This lid closes the underside of a robot arm's foot, which stands on a wet kitchen counter. It comes off when the cable inside needs attention.

Requirements, all from the centre of the opening:
- It lies in a round recess 130 mm across and 5 mm deep; nothing, screw heads included, may stand out of it.
- Four M3 threads on a 119 mm circle, 90° apart. The button heads are 1.65 mm high.
- A foam ring, 110.4 mm outside and 103 mm inside, lies in its own 2 mm step above the lid and pushes back lightly.
- No other load.
- Water and cleaning agents reach it.
- 500 a year.

A flat disc is enough, since the foam has its own step and the lid bears on metal around it. I cut it by laser from 2 mm 5052 sheet, which needs no tooling at 500 a year, and have it powder-coated all over: 5052 resists water well, but alkaline cleaners eat into bare aluminium.

At 128 mm across it has 1 mm of play all round in the recess, so the screws alone place it. Their 3.4 mm holes leave 2.8 mm of metal to the rim. Lid and button head together take 2 + 1.65 = 3.65 mm of the 5 mm depth, so 1.35 mm stays free above the counter, or about 1.2 mm with 0.08 mm of coat on each face.

CAD program (CadQuery, mm):

```python
"""Base cover. z = 0 is its lower face, 3 mm up inside the recess."""

import cadquery as cq

CLEAR = {2.5: 2.9, 3: 3.4, 4: 4.5, 5: 5.5, 6: 6.6, 8: 9}
COVER = dict(recess=130, deep=5, d=128, thick=2, pcd=119, gland=111, room=103)

cover = (
    cq.Workplane("XY")
    .circle(COVER["d"] / 2)
    .extrude(COVER["thick"])
    .faces(">Z")
    .workplane()
    .polarArray(COVER["pcd"] / 2, 45, 360, 4)
    .hole(CLEAR[3])
)

result = cover
```
